- Two of these hold an equipment tray above the keel tube inside a drone's body.
- From the keel's axis: the tube is 22 mm in diameter; the bay's walls stand 35 mm to each side; its floor is 16 mm below; the tray's underside is 15 mm above.
- The tray is 3 mm thick and has two slots for each, of 10.2 × 3.2 mm, centred 22 mm to each side.
- Up to four signal leads, 2 mm thick, pass lengthwise on each side, 20 to 24 mm out and from 3 mm below to 2 mm above the axis.
- Load: about 5 N each, which is the electronics at three times their weight.
- Twenty a year.

The load is small, so what matters is that tray and keel end up square to each other without a jig. A flat plate of 3 mm birch plywood does that, laser-cut in one pass.

It fills the bay, 70 mm wide and 31 mm high, so walls and floor keep it upright. The keel passes through a 22.2 mm hole, with 3.9 mm of wood left above it and 4.9 mm below.

Two tabs, 10 mm wide and 3 mm high, rise into the tray's slots and end flush with its top, clear of what is mounted there.

A 14 mm hole on each side, centred 22 mm out, lets the leads through. It leaves 3.9 mm toward the keel's hole and 6 mm toward the wall, enough for 5 N.

The model, in FreeCAD:

```python
"""Former, lying flat: the origin is on the keel's axis, and +Y is up, toward the tray."""

import FreeCAD as App
import Part
from FreeCAD import Vector

PLAY = 0.2
PLY = 3
KEEL_D = 22
BAY_HALF = 35
BAY_FLOOR = -16
TRAY_H = 15
TAB_X = 22
TAB = 10

former = Part.makeBox(2 * BAY_HALF, TRAY_H - BAY_FLOOR, PLY, Vector(-BAY_HALF, BAY_FLOOR, -PLY / 2))
tabs = []
holes = [Part.makeCylinder((KEEL_D + PLAY) / 2, PLY, Vector(0, 0, -PLY / 2))]
for x in (-TAB_X, TAB_X):
    holes.append(Part.makeCylinder(7, PLY, Vector(x, 0, -PLY / 2)))
    tabs.append(Part.makeBox(TAB, PLY, PLY, Vector(x - TAB / 2, TRAY_H, -PLY / 2)))

result = former.multiFuse(tabs).cut(holes).removeSplitter()
Part.show(result)
```
